Needed: 20,000 rear mounts a year, on which an air cylinder swings in a clamping station. All positions count rearward from the cylinder's rear face.

- The cylinder is 77 mm square, with a central recess 57 mm across and 1.5 mm deep. It has four M10 threads on a 60 mm square, which start 2.5 mm inside the face and run to 18 mm.
- Screws are M10 × 25 with 16 mm heads.
- The station's bracket has a tongue 22 mm wide, rounded to 15 mm radius about a 12.7 mm pin. It swings 45° each way.
- The pin runs in two bought flanged bushes: 15.875 mm outside, 12.7 mm long overall, flange 22.2 × 2.4 mm.
- The pin crosses the cylinder's axis; nothing may reach beyond 60 mm.
- Loads: 3,117 N of thrust, and blows of 11.7 kN that pull it off the cylinder.

Two ears on a plate, hit at every stroke, suit ductile iron cast in sand with the ears up. The base, ear faces, holes and eyes are machined.

The ears are 22.3 mm apart and 10.85 mm thick, rounded to 14 mm about the pin. At the eye about 128 mm² is left, so half the blow gives 5,850 / 128 = 46 MPa. Both eyes are reamed in line for the bushes, whose ends stop 0.55 mm short of the gap, so the tongue can't rub on them.

The pin lies at 30 mm. Milling between the ears stops at 10 mm, near the top of the 3 mm root radii, and the tongue clears that ledge by 5 mm.

The plate is 7.5 mm thick, which lets the screws engage 15 mm of thread. A pilot 56.85 mm across and 1.2 mm high centres it and stays clear of the recess floor.

CAD program (CadQuery, mm):

```python
"""Clevis."""

import math
import cadquery as cq

LEAD_IN = 0.5
SQUARE = 77
WAIST = 70.6
BOLT_PITCH, LOBE_CHAMFER = 60, 4.3
RECESS_D = 57
PLATE_T, PLATE_R, PLATE_EDGE = 7.5, 1.2, 0.6
SPIGOT_D, SPIGOT_H, SPIGOT_EDGE = RECESS_D - 0.15, 1.2, 0.3         # the pilot in the tube's recess
PIVOT_OUT, EAR_R, EAR_GAP, EAR_SPAN = 30, 14, 22.3, 44
EAR_EDGE, EAR_ROOT, LEDGE_H = 4, 3, 2.5         # cast radii; milling of the ears stops at the ledge
CAST_DRAFT, CAST_STOCK = 1.2, 1.5
CLEARANCE_D = 11
EYE_D = 15.875


def slope(degrees):
    return math.tan(math.radians(degrees))


def lobed_square():
    """Corners of the outline that tube and clevis share: a square with an octagonal lobe round each bolt."""
    outer = SQUARE / 2 - LOBE_CHAMFER
    inner = BOLT_PITCH - outer
    foot = inner - (SQUARE - WAIST) / 2
    side = [(outer, SQUARE / 2), (inner, SQUARE / 2), (foot, WAIST / 2)]
    side += [(-x, y) for x, y in reversed(side)]
    return [(x * c - y * s, x * s + y * c) for c, s in ((1, 0), (0, 1), (-1, 0), (0, -1)) for x, y in side]


def clevis_casting():
    """The clevis as it leaves the sand, with stock on its base and its ears; z = 0 is the mounting face."""
    draft = math.radians(CAST_DRAFT)
    touch = (EAR_R * math.cos(draft), PIVOT_OUT + EAR_R * math.sin(draft))
    foot = touch[0] + (touch[1] - PLATE_T) * slope(CAST_DRAFT)
    inner, outer = EAR_GAP / 2 - CAST_STOCK, EAR_SPAN / 2 + CAST_STOCK
    lean, over = PIVOT_OUT * slope(CAST_DRAFT), 2 * PIVOT_OUT
    flanks = (
        cq.Workplane("XZ")
        .polyline([(inner - lean, 0), (outer + lean, 0), (outer - lean, over), (inner + lean, over)])
        .close()
        .extrude(SQUARE / 2, both=True)
    )
    ear = (
        cq.Workplane("YZ")
        .moveTo(*touch)
        .lineTo(foot, PLATE_T)
        .lineTo(-foot, PLATE_T)
        .lineTo(-touch[0], touch[1])
        .threePointArc((0, PIVOT_OUT + EAR_R), touch)
        .close()
        .extrude(SQUARE / 2)
        .intersect(flanks)
    )
    ear = ear.faces("<X or >X").edges().filter(lambda e: e.Center().z > PLATE_T + 1).fillet(EAR_EDGE)
    casting = (
        cq.Workplane("XY", origin=(0, 0, -CAST_STOCK))
        .polyline(lobed_square())
        .close()
        .extrude(PLATE_T + CAST_STOCK, taper=CAST_DRAFT)
        .edges("not (<Z or >Z)")
        .fillet(PLATE_R)
        .edges(">Z")
        .fillet(PLATE_EDGE)
        .union(ear)
        .union(ear.rotate((0, 0, 0), (0, 0, 1), 180))
    )
    plate = casting.faces("|Z").faces(">Z").val()
    return casting.newObject([e for wire in plate.innerWires() for e in wire.Edges()]).fillet(EAR_ROOT)


base_stock = cq.Workplane("XY", origin=(0, 0, -2 * CAST_STOCK)).box(
    2 * SQUARE, 2 * SQUARE, 2 * CAST_STOCK, centered=(True, True, False)
)
spigot = cq.Workplane("XY").circle(SPIGOT_D / 2).extrude(-SPIGOT_H).edges("<Z").chamfer(SPIGOT_EDGE)
ledge = cq.Workplane("XY", origin=(0, 0, PLATE_T + LEDGE_H))

clevis = (
    clevis_casting()
    .cut(base_stock)
    .union(spigot)
    .cut(ledge.rect(EAR_GAP, SQUARE).extrude(SQUARE))
    .cut(ledge.rarray(EAR_SPAN + SQUARE, 1, 2, 1).rect(SQUARE, SQUARE).extrude(SQUARE))
    .copyWorkplane(cq.Workplane("XY", origin=(0, 0, PLATE_T)))
    .rarray(BOLT_PITCH, BOLT_PITCH, 2, 2)
    .hole(CLEARANCE_D)
)
for side in (1, -1):
    face = cq.Plane(origin=(side * EAR_SPAN / 2, 0, PIVOT_OUT), xDir=(0, 1, 0), normal=(side, 0, 0))
    clevis = clevis.copyWorkplane(cq.Workplane(face)).cskHole(EYE_D, EYE_D + 2 * LEAD_IN, 90, depth=EAR_SPAN / 2)

result = clevis
```
